Two upright side plates of a robot's lower leg, each 8 mm thick with inner faces 104 mm apart, must be tied together so that the leg can't twist; two of these ties share a peak of 110 N m about the leg's long axis, and they also hold the plates in line for the joint bearings. Measured from the tie's centre, each plate offers 6.6 mm holes 42 mm above and below and reamed 5.02 mm holes 26 mm above and below, all in the tie's mid-plane. Joint drives leave 120 mm free below the centre and 67 mm above, cables pass 13 mm to one side of the mid-plane and the plates end 12 mm to the other, and 100 ties are needed a year. The mid-planes of the two ties are 68 mm apart, and the joint axes 315 mm.

Taken as a couple across the 104 mm width, 110 N m pushes one plate forward and the other back with about 1060 N at each joint. Over the 315 mm between the joint axes that tries to rock each plate with about 333 N m, and the two ties, 68 mm apart, hold it with about 4.9 kN each, one up and one down. The bars above and below a tie's window, 24 x 12 mm, share this over a 56 mm span: 69 N m at their ends, or about 60 MPa against a yield of 276 MPa for 6061-T6. Even if the two dowels at an end took it all, they would press on their holes with only 98 MPa. So the job is stiffness and location more than strength.

I mill a flat frame from 6061 plate, 104 wide, 102 high and 12 thick. The height lets each end take two M6 screws 84 mm apart, so the frame can't rock on a single screw. The 12 mm thickness leaves 3 mm of metal on either side of the M6 threads and stays clear of the cables.

Screws alone have play in 6.6 mm holes. Two 5 mm dowels at each end, pressed 5 mm deep into 4.98 mm reamed holes, fix the position of the plates.

A window of 56 x 54 mm with 12 mm corners leaves a 24 mm rim all round and saves about 94 g. The rim is deep enough for the blind threads, which enter from the ends above and below the window.

The part in CadQuery (millimetres):

```python
"""Shank spacer."""

import cadquery as cq

LEAD = 0.5
DOWEL_L = 10
DOWEL_TIGHT = 4.98
PITCH = 1

FLANGE_Z = -28
PEDESTAL_X = 80
PLATE_T = 8
SHANK_PLATE_X = PEDESTAL_X + FLANGE_Z
SPACER_T, SPACER_H, SPACER_RIM = 12, 102, 24  # flat frames between the side plates take the leg's twist
SPACER_SCREW_Z, SPACER_DOWEL_Z = 42, 26  # from a spacer's middle; the dowels put each support bearing on its drive's axis
SCREW_D, SCREW_L = 6, 20  # ISO7380 M6x20


def tapped_holes(face):
    """Blind tapped holes in the +X end."""
    depth = SCREW_L - PLATE_T + 2 * PITCH
    ends = cq.Workplane("YZ", origin=(face, 0, 0)).pushPoints([(0, -SPACER_SCREW_Z), (0, SPACER_SCREW_Z)])
    threads = ends.circle(SCREW_D / 2).extrude(-depth)
    cores = ends.circle((SCREW_D - PITCH) / 2).extrude(-depth - 2 * PITCH)
    return threads.union(cores)


def dowel_hole(face):
    """A blind reamed hole in the +X end, with its lead-in and the drill's point."""
    r, drill, depth = DOWEL_TIGHT / 2, round(DOWEL_TIGHT - 0.2, 1) / 2, DOWEL_L / 2
    return (
        cq.Workplane("XY", origin=(face, 0, 0))
        .polyline([
            (0, 0),
            (0, r + LEAD),
            (-LEAD, r),
            (-depth, r),
            (-depth, drill),
            (-depth - 0.6, drill),
            (-depth - 0.6 - 0.37 * drill, 0),
        ])
        .close()
        .revolve(360, (0, 0, 0), (1, 0, 0))
    )


def spacer(face):
    window = (
        cq.Workplane("XY")
        .box(2 * (face - SPACER_RIM), SPACER_T, SPACER_H - 2 * SPACER_RIM)
        .edges("|Y")
        .fillet(12)
    )
    frame = cq.Workplane("XY").box(2 * face, SPACER_T, SPACER_H).cut(window)

    dowel = dowel_hole(face)
    holes = (
        tapped_holes(face)
        .union(dowel.translate((0, 0, -SPACER_DOWEL_Z)))
        .union(dowel.translate((0, 0, SPACER_DOWEL_Z)))
    )
    return frame.cut(holes).cut(holes.rotate((0, 0, 0), (0, 0, 1), 180))


result = spacer(SHANK_PLATE_X)
```
